A motor drive board inside a robot joint must lose about 10 W into the aluminium motor casing behind it. Design the link between them. z = 0 is the casing's back, a ring 10 mm thick that may be tapped, out to radius 54. Angles are from the middle heat source.

- Board underside: z = 34.6. Three soft pads, 20 x 10 x 2 mm and long side radial, go under it at -58°, 0° and 42°, radius 44.5, squeezed to 1.5 mm.
- An encoder board reaches radius 46 at z = 25.
- A hexagon standoff, 5.5 mm across flats, stands at radius 42, 19°.
- Three plug pins, 6 mm apart, stick down through the board at radius 42, -29°.
- Motor leads pass below z = 26 beyond -43°. A brake, 10 mm high, starts at 44°.
- Wires run outside radius 60.

300 a year.

The heat has to get past the encoder board, so the part is a curved wall with a wider shelf on top. I mill it from 6061, which conducts well.

The wall starts at radius 46.7, just outside the encoder board, and is 7.8 mm thick. It spans -37° to 37°, between the motor leads and the brake. The shelf is 5 mm thick and spans -72° to 56°, radius 34 to 55, so it lies under all three pads. Its top at 33.1 mm leaves the 1.5 mm that the squeezed pads need.

With 5 W/m K pads, the three pads add about 5 K at 10 W, and the wall about 4 K. The spread along the shelf comes on top and is to be tested.

Two reliefs in the shelf clear the standoff and the plug's pins. Two M3 screws go down through the wall into the casing, with their heads sunk 3.2 mm so that they stay clear of the board.

CAD program (CadQuery, mm):

```python
"""Heat spreader L. Leads the power stage's heat into the motor casing, on which it stands in thermal paste, and so to the housing."""

import math
import cadquery as cq

CLEAR = {3: 3.4, 4: 4.5, 5: 5.5, 6: 6.6, 8: 9.0, 10: 11.0}
BOARD_T = 1.6
LOWER_POST = 25
BOARD_POST = 8
POST_ANGLES = (60, 180, 300)
MOTOR_PLUG_ANGLE = 132
PHASE_ANGLES, PAD, PAD_GAP = (103, 161, 203), (20, 10, 2), 1.5  # a gap pad under each half bridge, squeezed by a quarter
SPREADER_ANGLE, SPREADER_FOOT, SPREADER_TOP, SPREADER_SCREWS, SPREADER_T, SPREADER_WELL = PHASE_ANGLES[1], (-37, 37), (-72, 56), (-14, 29), 5, (6, 3.2)

board = 116
post_r = 42
lead_r = 42
pole_pitch = 6
sleeve_d = 108

spreader_r = board / 2 - 3
spreader_h = LOWER_POST + BOARD_T + BOARD_POST - PAD_GAP


def polar(r, angle):
    return (r * math.cos(math.radians(angle)), r * math.sin(math.radians(angle)))


def arc_band(inner, outer, span, z, height):
    start, end = span
    middle = (start + end) / 2
    return (
        cq.Workplane("XY", origin=(0, 0, z))
        .moveTo(*polar(inner, start))
        .lineTo(*polar(outer, start))
        .threePointArc(polar(outer, middle), polar(outer, end))
        .lineTo(*polar(inner, end))
        .threePointArc(polar(inner, middle), polar(inner, start))
        .close()
        .extrude(height)
        .edges("|Z")
        .fillet(1.5)
    )


# Outside the encoder reader, between the motor's leads and the brake.
spreader_foot = arc_band(post_r + 4.7, spreader_r - 0.5, SPREADER_FOOT, 0, spreader_h)
spreader_top = arc_band(spreader_r - PAD[0] - 1, spreader_r, SPREADER_TOP, spreader_h - SPREADER_T, SPREADER_T)
spreader = spreader_foot.union(spreader_top)

# The rooms for a standoff and for the motor plug's pins.
post_angle = POST_ANGLES[1] - SPREADER_ANGLE
plug_angle = MOTOR_PLUG_ANGLE - SPREADER_ANGLE
spreader = (
    spreader.faces(">Z")
    .workplane(origin=(0, 0, spreader_h))
    .moveTo(*polar(post_r, post_angle))
    .circle(3.75)
    .moveTo(*polar(lead_r, plug_angle))
    .slot2D(2 * pole_pitch + 6, 6, plug_angle + 90)
    .cutBlind(-SPREADER_T)
)

spreader = (
    spreader.faces(">Z")
    .workplane(origin=(0, 0, spreader_h))
    .pushPoints([polar(sleeve_d / 2 - 3, a) for a in SPREADER_SCREWS])
    .cboreHole(CLEAR[3], *SPREADER_WELL)
)

result = spreader
```
